People will tap and push at the lower edge of our hatch's acrylic pane. Put a small hard plate there to take the scratches.

It sits on the pane's front face, in the middle of its width, and its lower edge is level with the sill. The pane is 228 mm wide and 4 mm thick. When the hatch opens, the pane slides up 210 mm, and your plate goes with it behind the door's sheet. The gap between pane and sheet is 2.5 mm, and the play in its guides lets the pane come 0.4 mm nearer, so whatever you add must pass through that without touching.

Expect wet and sticky fingers and daily wiping. Nothing may crack the acrylic. One per kiosk, 200 a year.

The gap decides the thickness. A 1.5 mm plate on 0.25 mm of tape leaves 0.75 mm of the 2.5 mm free as the pane slides up, and 0.35 mm if the pane sits fully forward in its guides.

Stainless 304 stands wet hands and wiping without a coat that could wear through. The plate is laser-cut, then tumbled to take the burr off its edges, since fingers touch them.

It measures 40 x 16 mm with 2 mm corners: wide enough for two fingertips, and small against the 228 mm pane. There are no holes. A screw would put a stress point into the acrylic, and its head would use up the clearance, so the flat back is stuck on with double-sided acrylic foam tape, 0.25 mm thick. Cyanoacrylate or a solvent glue could craze the pane, and the tape gives as steel and acrylic expand by different amounts.

The part in FreeCAD (millimetres):

```python
"""Shutter tab, about the middle of its back, which lies on the pane 8 mm above the sill; its front faces -y."""

import FreeCAD as App
import Part
from FreeCAD import Vector

UP = Vector(0, 0, 1)
AFT = Vector(0, 1, 0)
PANEL = 1.5


def pane(w, h, r, thickness):
    """A plate with rounded corners, its back on y = 0 and its front towards -y."""
    plate = Part.makeBox(w, thickness, h, Vector(-w / 2, -thickness, -h / 2))
    corners = [
        e for e in plate.Edges
        if abs(e.CenterOfMass.y + thickness / 2) < 1e-6
        and abs(e.tangentAt(e.FirstParameter).dot(AFT)) > 0.999
    ]
    return plate.makeFillet(r, corners)


tab = pane(40, 16, 2, PANEL)

result = tab
Part.show(result)
```
